Job: carry a robot's drive wheel, and pass it the torque of a planetary gearbox without loading the gearbox shaft sideways.

All distances run outward from the gearbox's face.
- Gearbox shaft: 14 mm, 33 long, with a 5 x 5 x 25 key standing 2 mm proud. Torque 18 N m rated, 36 peak. Round the shaft the gearbox has a fixed pilot, 50 mm across and 3 high, which the axle must clear.
- Two 6005 bearings (25 bore, 12 wide) at 11 to 23 and 31 to 43, with a spacer ring between their inner rings. A KM5 lock nut (M25 x 1.5, 7 high) closes the stack on the gearbox side.
- Wheel hub: seats at 61 in a 40 mm recess, 3 deep. It has three holes for M5 on a circle of 26, and a hole for a 6 mm dowel at radius 14, midway between two of them.
- Tread's middle: 54.5. Wheel load up to 1,170 N.

The wheel must come off from outside while the axle stays in place. We need 400 a year.

A hollow axle over the gearbox shaft lets the two bearings take the wheel's load, while the key passes only torque. I turn it from C45, which suits both the journal and the keyway.

The tread's middle is 17.5 mm outside the outer bearing's. At 1,170 N that is 20 N m, or 15 MPa in a 25 mm journal with a 14 mm bore.

A 31 mm shoulder at 43 stops the outer bearing. At the other end the M25 x 1.5 thread takes the lock nut, and a relief groove lets the nut clamp the inner ring and not run onto the journal.

The keyway runs the full length, so it can be broached. At 18 N m the key's flank bears 2,570 N on 20 x 2 mm, or 64 MPa.

The 40 mm flange centres the wheel. Three M5 threads hold it, and a pressed 6 mm dowel takes the torque: 36 N m at 14 mm is 2,570 N, or 91 MPa in shear. The screws then only clamp.

CAD program (build123d, mm):

```python
"""Axle."""

from math import cos, radians, sin
from build123d import *

WHEEL_PCD = 26
DOWEL_D = 6
DOWEL_L = 14
DOWEL_PROUD = 5
DOWEL_R = 14
DOWEL_ANGLE = 120
PILOT_H = 3
SHAFT_D = 14
KEY_W = 5
KEYWAY_DEPTH = 2.3
BEARING_D = 25
BEARING_W = 12
SEAT_FIT = 0.01
SPACER_L = 8
SPACER_D = 31
RELIEF_D, RELIEF_W, RELIEF_BACK = 22.6, 3, 2.5
BEARING_LEVELS = (PILOT_H + SPACER_L, PILOT_H + 2 * SPACER_L + BEARING_W)
JOURNAL_TOP = BEARING_LEVELS[1] + BEARING_W
AXLE_START, AXLE_FLANGE_Z, AXLE_END, AXLE_FLANGE_D = 3.5, 47, 61, 40
WHEEL_THREAD = 9
PITCH = {3: 0.5, 4: 0.7, 5: 0.8, 6: 1, 8: 1.25, 10: 1.5}
LEAD_IN = 0.5
UP, DOWN = (Align.CENTER, Align.CENTER, Align.MIN), (Align.CENTER, Align.CENTER, Align.MAX)


def polar(r, angle):
    return r * cos(radians(angle)), r * sin(radians(angle))


def ring_of(pcd, count, start=0, at=(0, 0)):
    return [(at[0] + x, at[1] + y) for x, y in (polar(pcd / 2, start + k * 360 / count) for k in range(count))]


WHEEL_SCREWS = ring_of(WHEEL_PCD, 3, 60)
DOWEL_AT = polar(DOWEL_R, DOWEL_ANGLE)


def holes(points, d, plane=Plane.XY, depth=None):
    with Locations(*[plane.location * Pos(*p) for p in points]):
        Hole(d / 2, depth)


def blind_threads(points, d, depth, plane=Plane.XY):
    """Tapped so deep, and drilled three pitches deeper."""
    core, drilled = d - PITCH[d], depth + 3 * PITCH[d]
    with Locations(*[plane.location * Pos(*p) for p in points]):
        Cylinder(d / 2, depth, align=DOWN, mode=Mode.SUBTRACT)
        Cylinder(core / 2, drilled, align=DOWN, mode=Mode.SUBTRACT)
        with Locations((0, 0, -drilled)):
            Cone(0, core / 2, 0.3 * core, align=DOWN, mode=Mode.SUBTRACT)


def round_step(d, z0, z1, mode=Mode.ADD, at=(0, 0)):
    with Locations((*at, z0)):
        Cylinder(d / 2, z1 - z0, align=UP, mode=mode)


def block(x0, x1, y0, y1, z0, z1, mode=Mode.ADD):
    with Locations((x0, y0, z0)):
        Box(x1 - x0, y1 - y0, z1 - z0, align=Align.MIN, mode=mode)


def rims(builder, *which):
    """The circular edges about the z axis with these (diameter, z)."""
    circles = builder.edges().filter_by(GeomType.CIRCLE)
    return [e for e in circles for d, z in which if abs(2 * e.radius - d) < 0.003 and (e.arc_center - Vector(0, 0, z)).length < 0.003]


def keyway(bore, z0, z1):
    block(0, bore / 2 + KEYWAY_DEPTH, -KEY_W / 2, KEY_W / 2, z0, z1, Mode.SUBTRACT)


journal = BEARING_LEVELS[0] + RELIEF_BACK
with BuildPart() as axle:
    round_step(BEARING_D, AXLE_START, journal - RELIEF_W)  # M25 x 1.5
    round_step(RELIEF_D, journal - RELIEF_W, journal)
    round_step(BEARING_D + SEAT_FIT, journal, JOURNAL_TOP)
    round_step(SPACER_D, JOURNAL_TOP, AXLE_FLANGE_Z)
    round_step(AXLE_FLANGE_D - 0.04, AXLE_FLANGE_Z, AXLE_END)
    Hole(SHAFT_D / 2)
    chamfer(rims(axle, (BEARING_D, AXLE_START)), 1)
    chamfer(rims(axle, (AXLE_FLANGE_D - 0.04, AXLE_END), (SHAFT_D, AXLE_START), (BEARING_D + SEAT_FIT, journal)), LEAD_IN)
    keyway(SHAFT_D, AXLE_START, AXLE_END)
    blind_threads(WHEEL_SCREWS, 5, WHEEL_THREAD, Plane.XY.offset(AXLE_END))
    holes([DOWEL_AT], DOWEL_D, Plane.XY.offset(AXLE_END), DOWEL_L - DOWEL_PROUD + 1)

result = axle.part
```
